Drive wheels for a robot vacuum need a tread that grips tiles, wood and thin rugs, dry or damp, and leaves no marks. We build 400,000 wheels a year.

Datum: the wheel's axis and the hub's inboard face. The hub is glass-filled nylon, 18 mm wide and 30 mm in radius. Round its middle runs a ridge 1 mm high, 3 mm wide at its foot and 2 mm at its crest. The rolling radius must be 34 mm, because the robot's height and speed depend on it.

The wheel well leaves a radius of 35.5 mm. Along the axis there is 2.5 mm free beyond the inboard face and 0.5 mm beyond the outboard one.

Each wheel carries 10 N and drives with up to 0.55 N m. It has to climb door sills of 12 mm and turn on the spot, which scrubs it sideways.

Grip and a lasting hold on the hub decide this part. TPE moulded straight over the nylon hub needs no glue and no fitting work, but it must be a grade made to bond to nylon, as common ones don't stick to it. The hub's ridge locks into a matching groove, so scrubbing can't push the tyre off sideways. The ridge doesn't stop the tyre from turning on the hub; the bond does. It carries 0.55 N m / 0.03 m = 18 N on 2π × 30 × 18 = 3,400 mm², which is only 0.005 MPa.

The tyre is 4 mm thick, from radius 30 to 34, and as wide as the hub, 18 mm. Both outer edges are chamfered by about 1 mm.

The tread gives edges in every direction. Three grooves run round the tyre, 1 mm deep. Across them, 26 chevrons in the middle and 26 straight cuts on each shoulder, 0.85 mm deep, bite on a sill's edge. The pitch is 2π × 34 / 26 = 8.2 mm, so several blocks touch a rug at once. At least 2 mm of rubber stays under the grooves, even over the ridge.

Four side cores form the tread in the mould.

The part in build123d (millimetres):

```python
"""Tyre."""

from build123d import *

DRAFT = 0.6
TYRE_R = 34
TYRE_W = 18
HUB_R = 30
TREADS = 26


def rect(x0, x1, y0, y1, r=0):
    with BuildSketch() as outline, Locations(((x0 + x1) / 2, (y0 + y1) / 2)):
        RectangleRounded(abs(x1 - x0), abs(y1 - y0), r) if r else Rectangle(abs(x1 - x0), abs(y1 - y0))
    return outline.sketch


def box(length, width, *places, r=0):
    return merged([rect(x - length / 2, x + length / 2, y - width / 2, y + width / 2, r) for x, y in places or [(0, 0)]])


def poly(*points):
    """A closed outline; an entry of four numbers is an arc through the first point to the second."""
    edges, here = [], points[-1][-2:]
    for point in points:
        edges.append(Edge.make_line(here, point) if len(point) == 2 else Edge.make_three_point_arc(here, point[:2], point[2:]))
        here = point[-2:]
    face = Face(Wire(edges))
    return Sketch([face if face.normal_at().Z > 0 else -face])


def merged(outlines):
    with BuildSketch() as outline:
        add([face for each in outlines for face in each.faces()])
    return outline.sketch


def prism(outline, z0, z1, draft=DRAFT, on=Plane.XY):
    """The outline at z0, drawn to z1 and narrowing by the draft (widening, if that is negative)."""
    base = on.offset(z0)
    way, solids = base.z_dir * (z1 - z0), []
    for face in outline.faces():
        solid = Solid.extrude(base * face, way)
        walls = [wall for wall in solid.faces() if abs(wall.normal_at().dot(base.z_dir)) < 0.5]
        solids.append(solid.draft(walls, Plane(base.origin, z_dir=way), draft) if draft else solid)
    return Part(solids)


def along(profile, x0, x1, draft=0):
    """A profile in Y and Z, drawn along X."""
    return prism(profile, x0, x1, draft, Plane.YZ)


def turned(*profile, at=((0, 0),)):
    """A profile in radius and height, revolved about upright axes."""
    solid = Solid.revolve(Plane.XZ * poly(*profile).face(), 360, Axis.Z)
    return Part([Pos(*place) * solid for place in at])


def cut(*solids):
    add(list(solids), mode=Mode.SUBTRACT)


mid, deep, lane = TYRE_W / 2, TYRE_R - 1, 4.3
tread = [point for z in (mid - lane, mid, mid + lane) for point in ((TYRE_R, z - 0.55), (deep, z - 0.45), (deep, z + 0.45), (TYRE_R, z + 0.55))]
shoulders = box(1.1, 6, (0, mid - lane - 3), (0, mid + lane + 3))
chevron = poly((-1.6, mid - lane), (-0.5, mid - lane), (1.1, mid), (-0.5, mid + lane), (-1.6, mid + lane), (0, mid))
with BuildPart() as tyre:
    add(turned((HUB_R - 0.15, 0), (TYRE_R - 1.2, 0), (TYRE_R, 1), *tread, (TYRE_R, TYRE_W - 1), (TYRE_R - 1.2, TYRE_W), (HUB_R - 0.15, TYRE_W), (HUB_R, mid + 1.5), (HUB_R + 1, mid + 1), (HUB_R + 1, mid - 1), (HUB_R, mid - 1.5)))
    cut(*[Rot(0, 0, 360 * (k + step) / TREADS) * along(groove, deep + 0.15, TYRE_R + 1) for k in range(TREADS) for step, groove in ((0, shoulders), (0.3, chevron))])

result = tyre.part
```
